- Runner of a drone's landing gear. There is one on each side, level, fore and aft.
- Middle: bonded through a nylon tee 36 mm long with a 16.3 mm bore.
- Ends: rubber pads with a 16 mm bore, pushed on 18 mm and bonded. Each adds 4 mm beyond the end and is 24 across, so only the pads touch the ground.
- Stance: at least 280 mm over the pads, so that the aircraft doesn't tip on sloping ground.
- Worst landing: the full 90 N on the tip of one pad.
- Every gram counts against the hose that the aircraft lifts.
- Wet grass, detergent, grit. 160 a year.

The tee and pads fix the outside at 16 mm, which leaves wall, length and material.

I cut it 312 mm long, which makes 320 over the pads. From the tee's face to the pad's tip is then 160 − 18 = 142 mm, and 90 N there bends the tube with 12.8 N m. A wall of 0.6 mm has a section modulus of 108 mm³, so the stress is 119 MPa. Drawn 7075-T6 yields near 500, which leaves room for a hard landing, and the tube weighs only about 25 g. A soft alloy would need a thicker wall for the same margin.

The piece is plain stock, sawn square. There are no holes, since glue in the tee and pads holds it and a hole beside the tee would sit where bending is greatest. It is painted against weather, with the bonded places masked so that the glue grips metal.

The part in CadQuery (millimetres):

```python
"""Skid tube, drawn upright: its axis is Z, and its rear end lies at z = 0."""

import cadquery as cq

SKID_D = 16
SKID_L = 312
SKID_WALL = 0.6

result = cq.Workplane("XY").circle(SKID_D / 2).circle(SKID_D / 2 - SKID_WALL).extrude(SKID_L)
```
